- Closes the front of a belt guard above a long slot, in which a carriage's ledge runs at up to 1.5 m/s.
- Datum: the left end of the supporting beam and its underside. The beam is 1,065 long and 10 thick, with a flat front edge.
- M4 threads in that edge: 5 up, at 50, 370, 690 and 1,010 along.
- The ledge's top runs 30 below the datum. The guard's lower lip ends at 33.25 below, and the guard is 1,060 long, from the beam's left end.
- The carriage's upright web runs along with the ledge, 2.65 behind the plane of the beam's front edge. It must not be touched either.
- The slot that remains may be 4 wide at most, to keep out a child's finger, and the ledge must never touch.
- Someone may press on it with 50 N.
- Museum exhibit, indoors, in view. Six a year.

Two limits fix the lower edge. It must be above the ledge at −30 and no more than 4 mm above the lip at −33.25. I set it at −29.25: the slot is exactly 4 mm and the ledge has 0.75 mm.

That small gap needs a straight edge at a steady height. The strip hangs 29 mm below the beam. A push from the front moves 2 mm aluminium inward, across the slot, and hardly changes the edge's height. It must only stop short of the carriage's web, 2.65 mm behind. 50 N on the edge, midway between two screws, gives 50 × 29.25 = 1,463 N mm, which twists 160 mm of strip on either side: 731 × 160 / (26,000 × 105) = 0.043 rad, or 1.3 mm at the edge. With the sheet's own bending that stays under 2 mm, so no fold is needed. A flat laser-cut piece also keeps its edge truer than a bent one.

The strip is 39.25 mm high and ends flush with the beam's top. It is 1,058 mm long, 1 mm short of the guard at each end, with 3 mm corner radii. Four 4.5 mm holes give the M4 screws 0.25 mm all round, enough to set the slot with a 4 mm gauge before they are tightened.

The model, in build123d:

```python
"""Guard strip. Flat: x along the beam, y up; the beam's left end lies at x = -500, its underside at y = 905. It closes the guard above the carriage's ledge."""

from build123d import *

UP = (0, 0, 1)
CUT = Mode.SUBTRACT
CLEAR = {2: 2.4, 3: 3.4, 4: 4.5, 5: 5.5, 6: 6.6, 8: 9, 10: 11}
SHEET = 2
BEAM_Y = (-500, 565)
BEAM_Z = 905
BEAM = 10
DRIVE_Y = (-442, 502)
GUARD_GAP = 0.75
LEDGE_Z = 875


def spot(point, way=UP):
    """A place on a face; way points out of it. A hole and its screw share it."""
    return Location(Plane(point, z_dir=way))


def spots(points, z, way=UP):
    return [spot((x, y, z), way) for x, y in points]


def boss(places, d, high, mode=Mode.ADD):
    """Cylinders that rise from their places, or go into them if high is negative."""
    with Locations(*places):
        Cylinder(d / 2, abs(high), align=(Align.CENTER, Align.CENTER, Align.MIN if high > 0 else Align.MAX), mode=mode)


def drill(places, d, depth):
    boss(places, d, -depth, CUT)


def plate(outline, thick, z=0, mode=Mode.ADD):
    extrude(Pos(0, 0, z) * outline, thick, dir=UP, mode=mode)


def rounded(points, r):
    with BuildSketch() as s:
        Polygon(*points, align=None)
        fillet(s.vertices(), r)
    return s.sketch


def oblong(xs, ys, r):
    return rounded([(xs[0], ys[0]), (xs[1], ys[0]), (xs[1], ys[1]), (xs[0], ys[1])], r)


BEAM_TOP = BEAM_Z + BEAM
GUARD_Y = (BEAM_Y[0], sum(DRIVE_Y) - BEAM_Y[0])
STRIP_HOLES = [(sum(GUARD_Y) / 2 + y, BEAM_Z + BEAM / 2) for y in (-480, -160, 160, 480)]

with BuildPart() as p:
    plate(oblong((GUARD_Y[0] + 1, GUARD_Y[1] - 1), (LEDGE_Z + GUARD_GAP, BEAM_TOP), 3), SHEET)
    drill(spots(STRIP_HOLES, SHEET), CLEAR[4], SHEET)

result = p.part
```
